One side of a robot's wrist turns in a sealed ball bearing, 52 mm outside and 7 mm wide. Design the piece that holds this bearing's outer ring in the fork's prong.

Datum: the prong's outer seat, outward positive. The prong has a 70 H8 through hole and four M3 threads on a 78 mm circle, at 45°. The seat lies in a pocket 86 mm across. The bearing reaches from −5 to +2 mm. The 40 mm stub shaft inside it ends at +3 mm, and a belt pulley 42 mm across turns from +7.3 mm outward, with its belt from +16.5 mm. The wrist's other side is fixed along the axis, so this bearing must carry radial load only, up to 500 N. The piece is put on from outside, over the bearing. 400 a year.

Everything here is round and concentric, so it is turned from 6061-T6 bar. The load is light: 500 N on a 52 × 7 mm seat is 1.4 MPa. Aluminium is enough.

A pilot 69.93 mm across and 5.5 mm long centres the cap in the prong. The bearing's bore is 52 H7 (52.00 to 52.03 mm), so that the 52 mm ring slides. A light press, with a bore of 51.98 mm, would miss the need for radial load only: 0.02 mm of press gives about 3 MPa, which at a friction of 0.12 passes about 400 N of side load before the ring slips, and the balls would take that force as the cap is pushed on. In the sliding bore only the friction of the radial load itself is left, 500 N × 0.12 = 60 N at most. That is the usual fit for a ring that stands still; the price is that it may creep a little.

The bore is 8 mm deep for a 7 mm bearing and ends at a lip with a 48 mm opening. The lip stands 0.5 mm off the ring: it catches the bearing if it wanders but doesn't load it sideways. The opening clears the 40 mm shaft by 4 mm all round.

The flange is 85 mm across and 5 mm thick, so it fits the pocket and ends 2.3 mm short of the pulley. Four 3.4 mm holes take the M3 screws. Their heads reach +8 mm, but lie outside a 72 mm circle, clear of the 42 mm pulley, and 8.5 mm short of its belt.

The part in CadQuery (millimetres):

```python
"""Bearing cap. The prong's outer seat is at z = 74, and z points outward."""

import cadquery as cq

LEAD_IN = 0.5
CAST_SLIP = 0.07
CLEAR = {3: 3.4, 4: 4.5, 5: 5.5, 6: 6.6, 8: 9, 10: 11, 12: 13.5, 16: 17.5}

CAP_Y, CAP_T, CAP_PILOT, CAP_PILOT_L, CAP_D, CAP_LIP = 74, 5, 70, 5.5, 85, 48
CAP_SCREWS = (78, 4, 45)  # circle, count, first angle
TRUNNION_BEARING = (40, 52, 7)
TRUNNION_Y = 69

TRUNNION_TOP = TRUNNION_Y + TRUNNION_BEARING[2]
TRUNNION_SEAT = TRUNNION_BEARING[1] + 0.015  # the middle of H7, in which the outer ring slides

start = CAP_Y - CAP_PILOT_L
top = CAP_Y + CAP_T
shoulder = TRUNNION_TOP + 0.5
pilot_r = (CAP_PILOT - CAST_SLIP) / 2
cap_r = CAP_D / 2
seat_r = TRUNNION_SEAT / 2
lip_r = CAP_LIP / 2

outside = [
    (pilot_r - LEAD_IN, start),
    (pilot_r, start + LEAD_IN),
    (pilot_r, CAP_Y),
    (cap_r - LEAD_IN, CAP_Y),
    (cap_r, CAP_Y + LEAD_IN),
    (cap_r, top - LEAD_IN),
    (cap_r - LEAD_IN, top),
]
inside = [
    (seat_r + LEAD_IN, start),
    (seat_r, start + LEAD_IN),
    (seat_r, shoulder),
    (lip_r + LEAD_IN, shoulder),
    (lip_r, shoulder + LEAD_IN),
    (lip_r, top - LEAD_IN),
    (lip_r + LEAD_IN, top),
]

circle, count, first = CAP_SCREWS

cap = (
    cq.Workplane("XZ")
    .polyline(outside + inside[::-1])
    .close()
    .revolve(360, (0, 0), (0, 1))
    .faces(">Z")
    .workplane(origin=(0, 0, top))
    .polarArray(circle / 2, first, 360, count)
    .hole(CLEAR[3])
)

result = cap
```
